Six struts carry this plate, and optics of up to 10 kg bolt on top; a 70 mm beam passes through its centre. Payload holes, from the centre: six M8 on a 230 mm circle from 0°, four M6 on a 100 mm square, four M4 on a 126 mm circle from 47°, and two 8 mm locating holes on a 210 mm circle at 90° and 270°. Underneath, at 0°, 120° and 240°, two strut forks stand 92 mm out and 21 mm to either side. Each has a round foot 33.97 mm across, two M4 threads 13 mm either side of its centre, and a 3 mm dowel hole 12 mm from it. The thread line turns 30° toward the pair's centreline going outward; the dowel lies 90° clockwise of its outer end, seen from above. The foot may sink in 5 mm. A strut pushes with up to 340 N. Make 150 a year, for a dry lab.

Position of the six feet matters most, so I mill the plate from 6061 and anodise it. The M8 circle sets the diameter: 250 mm leaves 6 mm of metal outside those holes. An 80 mm aperture gives the beam 5 mm all round.

The thickness is a stack at each fork. The seat is 34 mm across and 5 mm deep, to centre the foot. From above, each M4 screw gets a counterbore 8 mm wide and 5.5 mm deep, which hides its 4 mm head so that a payload can lie flat. I want 3.5 mm of metal under the head, and 5 + 3.5 + 5.5 makes 14 mm.

The dowel holes are reamed to 2.97 mm for a press fit and stay blind, so the top face isn't broken. A 1 mm chamfer leads each foot into its seat. The payload threads go right through, with small countersinks so that no burr lifts a mount.

The model, in CadQuery:

```python
"""Moving plate."""

import math
import cadquery as cq

CLEAR = {2: 2.4, 2.5: 2.9, 3: 3.4, 4: 4.5, 5: 5.5, 6: 6.6}
DRILL_POINT = 140
LEAD_IN = 0.5
APERTURE = 80
PAIRS = (60, 180, 300)
HALF_PAIR = 21
PLATE_D, PLATE_T = 250, 14
HEAD_OUT = 92
M8_R, M6_SQUARE, M4_R, M4_ANGLE, LOCATOR_R, LOCATOR_D = 115, 100, 63, 47, 105, 8
PLATE_SEAT, PLATE_LEAD_IN = 5, 1
FORK_SCREW_X = 13
FORK_BORE_D = 8
FORK_BORE_DEEP = 5.5
DOWEL_D = 3
DOWEL_Y = 12
DOWEL_PRESS = 0.03
PLATE_DOWEL_DEEP = 6
PLATE_FORK_D = 34


def polar(radius, angle):
    return radius * math.cos(math.radians(angle)), radius * math.sin(math.radians(angle))


def point_height(d):
    return d / 2 / math.tan(math.radians(DRILL_POINT / 2))


SIDES = [(pair, side) for pair in PAIRS for side in (-1, 1)]  # one for each strut: its pair's angle on the base, and 1 or -1 as it leans to the plate's pair 60 degrees clockwise or anticlockwise of that
HEADS = [
    cq.Location((0, 0, 0), (0, 0, 1), pair - 60 * side)
    * cq.Location((HEAD_OUT, side * HALF_PAIR, 0), (0, 0, 1), -30 * side)
    for pair, side in SIDES
]
PAYLOAD_HOLES = {8: [polar(M8_R, 60 * k) for k in range(6)], 6: [(x * M6_SQUARE / 2, y * M6_SQUARE / 2) for x, y in ((1, 1), (-1, 1), (-1, -1), (1, -1))],
                 4: [polar(M4_R, M4_ANGLE + 90 * k) for k in range(4)]}


def half_section(*corners):
    return cq.Workplane("XZ").polyline([(d / 2, z) for d, z in corners]).close()


def blind_hole(d, depth, drill, beyond):
    """A tapped or reamed hole below z = 0, with the drilled hole that runs on beyond it."""
    return half_section(
        (0, 0), (d, 0), (d, -depth), (drill, -depth), (drill, -depth - beyond), (0, -depth - beyond - point_height(drill))
    ).revolve(360, (0, 0, 0), (0, 1, 0))


def reamed(d, depth):
    return blind_hole(d, depth, round(d - 0.2, 1), 0.7)


def fork_seat(d, depth, lead_in):
    return half_section(
        (0, 0), (d + 2 * lead_in, 0), (d, -lead_in), (d, -depth), (0, -depth)
    ).revolve(360, (0, 0, 0), (0, 1, 0))


plate = (
    cq.Workplane("XY")
    .circle(PLATE_D / 2)
    .circle(APERTURE / 2)
    .extrude(PLATE_T)
    .edges("%CIRCLE")
    .chamfer(LEAD_IN)
)

seat = (
    fork_seat(PLATE_FORK_D, PLATE_SEAT, PLATE_LEAD_IN)
    .union(reamed(DOWEL_D - DOWEL_PRESS, PLATE_DOWEL_DEEP).translate((0, DOWEL_Y, -PLATE_SEAT)))
    .rotate((0, 0, 0), (1, 0, 0), 180)
)
for head in HEADS:
    plate = plate.cut(cq.Workplane(obj=seat.val().moved(head)))

fork_screws = [
    (head * cq.Location((x, 0, 0))).toTuple()[0][:2]
    for head in HEADS
    for x in (-FORK_SCREW_X, FORK_SCREW_X)
]
plate = (
    plate.faces(">Z")
    .workplane(origin=(0, 0, PLATE_T))
    .pushPoints(fork_screws)
    .cboreHole(CLEAR[4], FORK_BORE_D, FORK_BORE_DEEP)
)

for d, holes in PAYLOAD_HOLES.items():
    plate = (
        plate.faces(">Z")
        .workplane(origin=(0, 0, PLATE_T))
        .pushPoints(holes)
        .cskHole(d, d + 2 * LEAD_IN, 90)
    )

plate = (
    plate.faces(">Z")
    .workplane(origin=(0, 0, PLATE_T))
    .pushPoints([(0, LOCATOR_R), (0, -LOCATOR_R)])
    .hole(LOCATOR_D)
)

result = plate
```
